Each folding arm of the drone needs a lock that one hand can open without tools and that vibration can't loosen. Measure x along the arm from the hinge, outward positive.

The fixed half has an M48 × 1.5 male thread from x = −14 to −6 and a 46 mm round head from −5 to 13. The folding half has a 46 mm head up to x = 23, then a cone at 30 degrees to the axis down to a 44 mm collar. Closed, the lock joins the halves against 56 N m of bending. Open, it may move out along the arm as far as a stop at x = 65. A hose passes 30 mm below the arm's axis. Mud and spray get on everything. 1,600 a year.

I make it a union nut. Its thread pulls on the fixed half, its inner cone pushes on the folding half, and between them a 46.1 mm bore bridges both heads and carries the bending. It is 43 mm long, so its front end stops 36 mm further out when open, and the thread lets go within six turns.

The outside is 52 mm, which leaves 4 mm to the hose. Twelve flutes only 0.7 mm deep give wet fingers a hold. Deeper ones would eat into the wall over the thread relief, which is 1.1 mm at the flutes. There, 56 N m makes at most 27 MPa.

A groove of 48.4 mm takes a 1.5 mm O-ring, squeezed by a fifth on the head, as a brake against vibration. It is turned from 6061 tube and anodised.

The model, in CadQuery:

```python
"""Lock sleeve."""

import math
import cadquery as cq

HEAD_D = 46
TONGUE_SHOULDER = 23
SEAT_ANGLE = 30
LOCK_THREAD = 48
THREAD_FROM = -14
THREAD_TO = -5
SLEEVE_D, SLEEVE_END, SLEEVE_NOSE, SLEEVE_NOSE_D = 52, 29, 5, 48
SLEEVE_RELIEF = 3
SLEEVE_PLAY = 0.1
SLEEVE_LIP = 44.2
LOCK_RING_AT = 21
LOCK_GROOVE = (48.4, 2)
FLUTES, FLUTE_D, FLUTE_DEPTH, FLUTE_LENGTH = 12, 8, 0.7, 33


def slope(degrees):
    return math.tan(math.radians(degrees))


def about_arm(*points):
    """The (x, radius) section of a piece that is round about the arm's axis."""
    return cq.Workplane("XY").polyline(points).close()


def on_seat(d):
    """The point of the cone at which the sleeve bears on the tongue, at this diameter."""
    return TONGUE_SHOULDER + (HEAD_D - d) / 2 / slope(SEAT_ANGLE), d / 2


SLEEVE_OUTSIDE = [(THREAD_FROM, SLEEVE_D / 2 - 0.5), (THREAD_FROM + 0.5, SLEEVE_D / 2), (SLEEVE_END - SLEEVE_NOSE, SLEEVE_D / 2), (SLEEVE_END, SLEEVE_NOSE_D / 2)]
FLUTE_CIRCLE = (SLEEVE_D + FLUTE_D) / 2 - FLUTE_DEPTH

thread, bore, relief = LOCK_THREAD / 2, (HEAD_D + SLEEVE_PLAY) / 2, THREAD_TO + SLEEVE_RELIEF
sleeve = about_arm(
    *SLEEVE_OUTSIDE, (SLEEVE_END, SLEEVE_LIP / 2), on_seat(SLEEVE_LIP), on_seat(2 * bore), (relief, bore),
    (relief, thread + 0.2), (THREAD_TO, thread + 0.2), (THREAD_TO, thread), (THREAD_FROM, thread),
).revolve(360, (0, 0, 0), (1, 0, 0))

lock_groove = (
    cq.Workplane("YZ")
    .workplane(offset=LOCK_RING_AT - LOCK_GROOVE[1] / 2)
    .circle(LOCK_GROOVE[0] / 2)
    .extrude(LOCK_GROOVE[1])
)
flutes = (
    cq.Workplane("YZ")
    .workplane(offset=THREAD_FROM)
    .polarArray(FLUTE_CIRCLE, 0, 360, FLUTES)
    .circle(FLUTE_D / 2)
    .extrude(FLUTE_LENGTH)
)

result = sleeve.cut(lock_groove).cut(flutes)
```
